This is the runner on which a 24 kg drone lands, on grass, gravel or asphalt. Two leg feet sit on it, 86 mm to each side of its middle, with saddles of 12.5 mm radius. Each foot is pulled down by an M5 cap screw with an 8.5 mm head, driven from below; the head must not touch the ground. Solid inserts under the feet and caps at the ends will be made to fit your bore. The runner should reach at least 280 mm to each side of its middle, so that the aircraft doesn't tip forward or back. On uneven ground the drone may stand on just one end of each runner, and that end then carries half the weight, 118 N. Worn runners are thrown away. Yearly need: 100.

A runner is a wearing part, so I keep it to stock tube, sawn and drilled in a jig. It is glass-epoxy, because phenolic is too weak at the holes, as the sums below show. The saddles set 25 mm outside; the wall is 1.5 mm. At 624 mm it reaches 312 mm each way.

Each foot needs two different holes in line. The upper wall has 5.5 mm for the screw's shank. The lower has 9.5 mm, so that the 8.5 mm head passes and seats on the insert inside, clear of the ground. The clamping force then stays between foot and insert, with only the upper wall between them.

The holes lie where bending is greatest. With 118 N at the end and 226 mm to the foot, the moment is 26.7 N m. Without counting the insert, that makes about 72 MPa beside the lower hole, against 43 MPa in the plain tube. Phenolic tube tears at some 60 to 100 MPa, so at the holes it has no sure margin. Glass-epoxy tube of the same size bears some 200 MPa, nearly three times the stress. It makes a runner about 35 g heavier, at some 130 g, and needs carbide tools, since glass soon blunts steel ones. Even then, a heavy landing on one tip will break here first.

The model, in CadQuery:

```python
"""Skid tube, of glass-epoxy, along z from one end: its middle is at z = 312, and its underside faces -x."""

import cadquery as cq

CLEAR = {2: 2.4, 2.5: 2.9, 3: 3.4, 4: 4.5, 5: 5.5}
GEAR_D = 25
GEAR_WALL = 1.5
LEG_Y = 86
SKID_L = 624
INSERT_ACCESS = 9.5
SIDES = (1, -1)

SKID_HOLES = [(0, SKID_L / 2 + side * LEG_Y) for side in SIDES]
d = GEAR_D
wall = GEAR_WALL
length = SKID_L

tube = cq.Workplane("XY").circle(d / 2).circle(d / 2 - wall).extrude(length)
access_holes = cq.Workplane("YZ").pushPoints(SKID_HOLES).circle(INSERT_ACCESS / 2).extrude(-d)
screw_holes = cq.Workplane("YZ").pushPoints(SKID_HOLES).circle(CLEAR[5] / 2).extrude(d)

result = tube.cut(access_holes).cut(screw_holes)
```
